- Job: closes the drive housing of a mobile wrapping robot and carries its 2 m mast.
- Datum: x rearward from the wheel axle, y from the centre line.
- Below: 5 mm steel walls. The side walls' outer faces are at y = ±265, the rear wall's at x = 110; the front wall runs from x = −150 to −145.
- Above: the mast's flat foot, held by M12 bolts at x = −35 and 85, y = ±143.
- Through the foot come cables in rubber grommets: 38 across at (−5, ±90) and 16 across at (42, −20). Two M6 stud ends stand 8 below it at (70, ±55).
- Two cover brackets, 24 wide, are welded on top at y = ±215, from x = 69 rearward.
- Load: 500 N m tipping the mast rearward.
- The drive unit fills the housing, so no spanner gets in from below.
- 300 a year, indoors.

The mast has to bolt down from above only, so the deck itself must hold the threads. I use 12 mm S235 plate, laser cut and tapped M12: one diameter of thread, with no nuts to hold.

Tipping about the deck's rear edge, the front pair of bolts pulls 500 / 0.142 = 3.5 kN. Over the 250 mm between front and rear walls that bends the plate by 3,520 x 110 x 140 / 250 = 217 N m. Across 500 mm of net width this is 18 MPa, so the thread sets the thickness, not the bending.

The plate stops 3 mm inside the side and rear walls' outer faces, which leaves a ledge for a fillet weld. In front it ends flush with the wall.

The cable holes are 44 and 28 across, so the grommets' lower lips hang free. Plain 8 mm holes clear the two stud ends.

The part in CadQuery (millimetres):

```python
"""Deck."""

import cadquery as cq

PLATE = 5
SIDES = (-1, 1)
TUB_REAR = -145
BOX_HALF = 265
BOX_REAR = 110
DECK_T = 12
SLOT_Y = 55
FOOT_BOLTS = [(x, s * 143) for x in (-35, 85) for s in SIDES]
MAST_WAYS = [(-5, s * 90) for s in SIDES]  # cable holes in deck and foot
RAIL_X = 70
LIMIT_X = 42
LIMIT_WAY_Y = -20

front = TUB_REAR - PLATE
rear = BOX_REAR - 3

result = (
    cq.Workplane("XY", origin=(front, 0, 0))
    .box(rear - front, 2 * (BOX_HALF - 3), DECK_T, centered=(False, True, False))
    .edges("|Z and >X")
    .fillet(8)
    .faces(">Z")
    .workplane(origin=(0, 0, DECK_T))
    .pushPoints(FOOT_BOLTS)
    .hole(12)
    .pushPoints(MAST_WAYS)
    .hole(44)
    .pushPoints([(LIMIT_X, LIMIT_WAY_Y)])
    .hole(28)
    .pushPoints([(RAIL_X, s * SLOT_Y) for s in SIDES])
    .hole(8)
)
```
